Seal the rear cover of a motor's sensor housing against splashed coolant and oily mist. The housing's rim is flat, 86 mm inside and 106 mm outside. The cover is a flat aluminium disc of 3 mm sheet, also 106 mm across, held by only three M3 screws, equally spaced on a 95.4 mm circle. Around each screw a loose metal ring, 4.5 mm across and 1 mm high, keeps the cover 1 mm off the rim. Fitters take the cover off to reach the sensors and should be able to use the seal again. One per motor, 1,000 a year.

The screws stand 83 mm apart, so a firm rubber would bow the thin cover between them and leak there. Closed-cell nitrile foam needs very little force, follows such a bow and stands oil.

I take 1.5 mm sheet. The metal rings stop the cover at 1 mm, so the foam is always squeezed by a third, however hard the screws are tightened. This also saves it from being crushed flat, and it can go back in after service.

The ring is 106 mm outside, flush with cover and rim, and 84 mm inside. It overlaps the rim's inner edge by 1 mm, so the rim stays covered right to that edge even if the gasket lies a little off centre. Three 4.5 mm holes fit round the metal rings and hold them while the cover goes on; the screws then centre rings and gasket. A die cuts all of it in one stroke.

CAD program (OpenSCAD, mm):

```openscad
// Cover gasket.

$fn = 192;

FOAM_T = 1.5;
FOAM_STOP = [3.2, 4.5];
PACKAGE_D = 106;
FLAT_ANGLE = 30;
COVER_CIRCLE = 95.4;
CAN_BORE = 86;

COVER_GASKET = [CAN_BORE - 2, PACKAGE_D, FOAM_T];  // bore, outside, thickness

bore = COVER_GASKET[0];
outside = COVER_GASKET[1];
thickness = COVER_GASKET[2];

module ring_of(r, count, start = 0) {
    for (k = [0 : count - 1])
        rotate(start + k * 360 / count)
            translate([r, 0])
                children();
}

module gasket() {
    linear_extrude(height = thickness)
        difference() {
            circle(d = outside);
            circle(d = bore);
            ring_of(COVER_CIRCLE / 2, 3, FLAT_ANGLE)
                circle(d = FOAM_STOP[1]);
        }
}

gasket();
```
